Datum: the flat front of a 30 mm mast, at the lower of two M6 bolts, 180 mm apart. All places are (sideways, up), in mm; the operator's right is positive, and forward is toward the operator.

- The part carries the air controls of a drum lifter and forms the rear and floor of their housing.
- In front, five valve units centred at (50, 185), (50, 100), (50, 22), (-48.5, 180) and (-42, 42); behind, an ejector at (-42, 111). Each takes two M4 screws, at (-10, -8) and (10, 8) from its centre.
- Through the rear: an M12 hose union at (25, 130) and a tube grommet for a 10 mm hole at (-24, 185).
- Through the floor, (sideways, forward): M12 unions at (-56, 48) and (2, 57); grommets for 19 mm holes at (-54, 23) and (33, 45).
- A removable cover, 141 mm wide inside, reaches 77.5 mm forward and 27 mm down. Three M3 screws a side hold it, 9 mm forward, at -10, 96 and 202 up.
- A lid, welded to the wall's top edge, closes the top at 221.5 up.
- Wiped down daily; 20 a year.

The valves and the ejector mount on one wall, so the box can be fitted out on the bench and bolted to the mast as a unit. One folded sheet of 1.5 mm stainless 304 makes wall, floor and two side flanges. A welded box would need more parts and would warp.

The flanges are 17 mm deep and go inside the cover. They stand 140 mm apart outside, the width of the floor. At 141 mm they would fill the cover; this way it has 0.5 mm of play a side and slides over them. Its screws need threads, but 1.5 mm holds only three turns of M3. The flanges therefore have 4.2 mm holes for clinch nuts. These are drilled after folding, since an error in the bend would otherwise shift them against the cover.

The floor stops 2.5 mm short of the cover's front and leaves room for its bend. Slots 2 mm high part the flanges from the floor, so each fold can be made without tearing the corner. The wall's holes have clearance: 4.5 mm for M4, 6.6 mm for M6 and 12.4 mm for the unions.

CAD program (CadQuery, mm):

```python
"""Box back. The brief's datum lies at (0, -15, 350); x runs to the operator's right, y away from the operator, z up."""

import cadquery as cq

CLEAR = {3: 3.4, 4: 4.5, 5: 5.5, 6: 6.6}
CLINCH_HOLE = 4.2
TUBE = 30
HALF = TUBE / 2
SHEET, BEND_R = 1.5, 1.5
BEND = SHEET + BEND_R
BOX_W, BOX_FRONT, BOX_Z, BOX_TOP = 144, -94, 323, 573
COVER_R = 2.5
COVER_PLAY = 0.5  # a side, over floor and flanges
COVER_SCREW_Y = -24
COVER_SCREW_Z = (340, 446, 552)
SIDE_FLANGE = 17
SIDE_FLANGE_Z = (333, 563)
FLOOR_Z, WALL_Y = BOX_Z + 1, -HALF - SHEET
BOX_BOLT_Z = (350, 530)
BULKHEAD = (12, 1)
FLOOR_UNIONS, FLOOR_GROMMETS, GROMMET_HOLE = ((-56, -63), (2, -72)), ((-54, -38), (33, -60)), 19
HOSE_UNION_AT, WALL_GROMMET_AT, SMALL_GROMMET_HOLE = (25, 480), (-24, 535), 10
EJECTOR_AT = (-42, 461)
VALVES = {  # centre (x, z), (width, height), ports {name: (x, z, tube)}
    "Regulator": ((50, 535), (30, 64), {"in": (0, -7, 6), "out": (7.5, -22, 6), "low": (-7.5, -22, 6)}),
    "Manifold": ((50, 450), (30, 90), {"grip": (0, 32, 6), "in": (0, 16, 6), "sense": (0, 0, 6), "twin": (0, -15, 4), "unlock": (0, -28, 4)}),
    "Load guard": ((50, 372), (32, 56), {"lever": (-8, 2, 6), "balancer": (-8, 19, 6), "red": (9, -14, 4), "reset": (9, 4, 4), "blow": (9, 19, 4)}),
    "Grip valve": ((-48.5, 530), (32, 56), {"in": (7, -18, 6), "out": (7, 0, 6), "set": (-9, -18, 4), "reset": (-9, 16, 4)}),
    "Sensing valve": ((-42, 392), (40, 56), {"in": (10, 3, 6), "lever": (-12, 6, 6), "low": (-4, -16, 6), "vacuum": (12, -16, 6), "gauge": (-2, 20, 4), "indicator": (12, 20, 4)})}
VALVE_SCREWS = ((-10, -8), (10, 8))


def block(width, y0, y1, z0, z1):
    return cq.Workplane("XY", origin=(0, y0, z0)).box(width, y1 - y0, z1 - z0, centered=(True, False, False))


def wall_screws():
    centres = [valve[0] for valve in VALVES.values()] + [EJECTOR_AT]
    return [(x + dx, z + dz) for x, z in centres for dx, dz in VALVE_SCREWS]


def cover_screw_holes(d):
    places = [(COVER_SCREW_Y, z) for z in COVER_SCREW_Z]
    return cq.Workplane("YZ").pushPoints(places).circle(d / 2).extrude(BOX_W, both=True)


side, (low, high), front = BOX_W / 2 - SHEET - COVER_PLAY, SIDE_FLANGE_Z, BOX_FRONT + SHEET + COVER_R

# floor and wall
back = block(2 * side, front, -HALF, FLOOR_Z, BOX_TOP - SHEET).edges("|X and >Y and <Z").fillet(BEND)
back = back.cut(
    block(2 * side, front - SHEET, WALL_Y, FLOOR_Z + SHEET, BOX_TOP).edges("|X and >Y and <Z").fillet(BEND_R)
)

# bend reliefs
back = back.cut(
    cq.Workplane("XY", origin=(0, WALL_Y, low - 2))
    .pushPoints([(-side, 0), (side, 0)])
    .box(2 * (BEND + 1), SHEET, BOX_TOP - low + 2, centered=(True, False, False))
)

# side flanges
tip = -HALF - SIDE_FLANGE
flanges = block(2 * side, tip, -HALF, low, high).edges("|Z and >Y").fillet(BEND)
flanges = flanges.cut(
    block(2 * (side - SHEET), tip - SHEET, WALL_Y, low, high).edges("|Z and >Y").fillet(BEND_R)
)
back = back.union(flanges).cut(cover_screw_holes(CLINCH_HOLE))

# wall holes
for d, places in ((CLEAR[6], [(0, z) for z in BOX_BOLT_Z]), (CLEAR[4], wall_screws()),
                  (SMALL_GROMMET_HOLE, [WALL_GROMMET_AT]), (BULKHEAD[0] + 0.4, [HOSE_UNION_AT])):
    back = back.cut(
        cq.Workplane("XZ", origin=(0, -HALF, 0)).pushPoints(places).circle(d / 2).extrude(SHEET)
    )

# floor holes
for d, places in ((GROMMET_HOLE, FLOOR_GROMMETS), (BULKHEAD[0] + 0.4, FLOOR_UNIONS)):
    back = back.cut(
        cq.Workplane("XY", origin=(0, 0, FLOOR_Z)).pushPoints(places).circle(d / 2).extrude(SHEET)
    )

result = back
```
